An aluminium sample block cycles between 0 and 105 °C above cooling modules that must stay dry. This seal shuts the gap between the block and the fixed plastic frame round it. The block has a raised centre of 105.8 x 69.8 mm with 3.4 mm corners, standing on a flange of 112 x 76 mm. The frame's lip hangs 2 mm above the flange and begins 0.4 mm outside the raised centre. Water and condensate may lie on the seal. It must follow small height errors and push only lightly on the frame, which is held by four M3 screws. Yearly need: 1,500.

A gap that varies with tolerance and temperature needs a soft seal, not a hard ring. I use closed-cell silicone sponge, which takes 105 °C and doesn't soak up water.

It is a flat loop cut with a steel-rule die. The inner edge hugs the block's raised centre, so the gasket locates itself without glue. It is 3.1 mm wide and fills the flange to its straight edges.

At 3 mm thick it is squeezed to 2 mm, a third of its height. That leaves it in contact if the gap opens by a few tenths.

The lip covers about 2.7 mm of the width over a run of some 356 mm. With sponge of about 50 kPa at this squeeze, the push is 356 x 2.7 x 0.05 = 48 N, or 12 N for each frame screw.

CAD program (OpenSCAD, mm):

```openscad
// Block gasket.

$fn = 96;

COLUMNS = 12;
ROWS = 8;
PITCH = 9;
BLOCK = [112, 76];
POST_D = 6.5;
BLOCK_SEAL = [3, 2];

PEDESTAL = [
    PITCH * (COLUMNS - 1) + POST_D + 0.3,
    PITCH * (ROWS - 1) + POST_D + 0.3,
    POST_D / 2 + 0.15
];

wide = (BLOCK[0] - PEDESTAL[0]) / 2;

module rounded_rectangle(w, l, r) {
    offset(r = r)
        square([w - 2 * r, l - 2 * r], center = true);
}

// A flat gasket, given by its outer sizes.
module loop(w, l, r, wide, t) {
    linear_extrude(height = t)
        difference() {
            rounded_rectangle(w, l, r);
            rounded_rectangle(w - 2 * wide, l - 2 * wide, r - wide);
        }
}

loop(BLOCK[0], BLOCK[1], PEDESTAL[2] + wide, wide, BLOCK_SEAL[0]);
```
